Each wheel of a small indoor rover is driven through a bevel gear inside its leg. This part joins gear and wheel. All positions are in mm outboard from the leg's steering axis.

- Gear: bore 3, from 1.9 to 9.4, with an M2.5 set screw at 6.9. A shim fills 9.4 to 9.7.
- Two ball bearings, bore 3, at 9.7 to 12.7 and 16.8 to 19.8. The outer one's inner ring is 4.2 across; its outer ring must not be touched.
- Wheel: its 2 mm web seats at 23.5, has a centre hole of 4.2, and takes four M2 screws on a 9 mm circle.
- The tyre's middle is at 21, its radius 26.
- Loads: 8.3 N upward and 6.7 N sideways at the tyre, and 0.09 N m of torque.
- The axle must keep bearings, shim and gear in line without adjustment.
- Forty a year.

Everything here is round about one line, so I turn it in one piece from 303 stainless, which cuts cleanly and needs no coating indoors.

The shaft is 3 mm, as gear and bearings ask. Bending is worst at the outer bearing: 6.7 × 26 + 8.3 × 2.7 = 197 N mm. Over a section modulus of 2.65 mm³ that is 74 MPa, well within the steel.

A collar 4.2 mm across and 0.7 mm long bears on the inner ring alone and keeps the wheel flange off the rest of the bearing. The flange is 13 mm across and 3 mm thick. That leaves 1 mm of metal outside the M2 threads and gives them 3 mm of depth. A 4 mm pilot centres the wheel, so its screws only clamp.

The gear's set screw bears on a flat, 2.5 mm across to the far side. The flat ends at 8.8 mm, so shim and bearings sit on full round shaft.

The part in build123d (millimetres):

```python
"""Axle. z counts outboard from the steering axis.."""

from build123d import *

WHEEL_BEARING = (3, 7, 3, 8.1, 0.8)  # F683: bore, outside, width, flange, its thickness
HUB_END = 19
AXLE_D, AXLE_FLAT, AXLE_START, AXLE_FLAT_END = 3, 2.5, 1.8, 8.8
AXLE_COLLAR_D, AXLE_COLLAR_L, AXLE_FLANGE_D, AXLE_FLANGE_T, AXLE_PILOT_D, AXLE_PILOT_L = 4.2, 0.7, 13, 3, 4, 3
WHEEL_SCREWS = 4
WHEEL_SCREW_R = 4.5
COLLAR_X = HUB_END + WHEEL_BEARING[4]
FLANGE_X = COLLAR_X + AXLE_COLLAR_L
WEB_X = FLANGE_X + AXLE_FLANGE_T
Z = Vector(0, 0, 1)
UP = (Align.CENTER, Align.CENTER, Align.MIN)
CUT = Mode.SUBTRACT


def at(origin, z=Z, x=None):
    """A place whose z axis points along z."""
    return Plane(origin, x_dir=x, z_dir=z).location


def block(xs, ys, zs, mode=Mode.ADD):
    """A rib, pad or pocket between three pairs of coordinates."""
    with Locations(Vector(sum(xs), sum(ys), sum(zs)) / 2):
        Box(*(abs(b - a) for a, b in (xs, ys, zs)), mode=mode)


def boss(starts, way, d, length, mode=Mode.ADD):
    """Round bosses or holes from each start along way."""
    with Locations(*[at(start, way) for start in starts]):
        Cylinder(d / 2, length, align=UP, mode=mode)


with BuildPart() as axle:
    for d, start, end in ((AXLE_D, AXLE_START, COLLAR_X), (AXLE_COLLAR_D, COLLAR_X, FLANGE_X), (AXLE_FLANGE_D, FLANGE_X, WEB_X), (AXLE_PILOT_D, WEB_X, WEB_X + AXLE_PILOT_L)):
        boss([(0, 0, start)], Z, d, end - start)
    chamfer(axle.edges().group_by(Axis.Z)[0] + axle.edges().group_by(Axis.Z)[-1], 0.3)
    block((AXLE_FLAT - AXLE_D / 2, AXLE_D), (-AXLE_D, AXLE_D), (AXLE_START, AXLE_FLAT_END), CUT)
    with PolarLocations(WHEEL_SCREW_R, WHEEL_SCREWS, 45):
        Hole(1)  # M2

result = axle.part
```
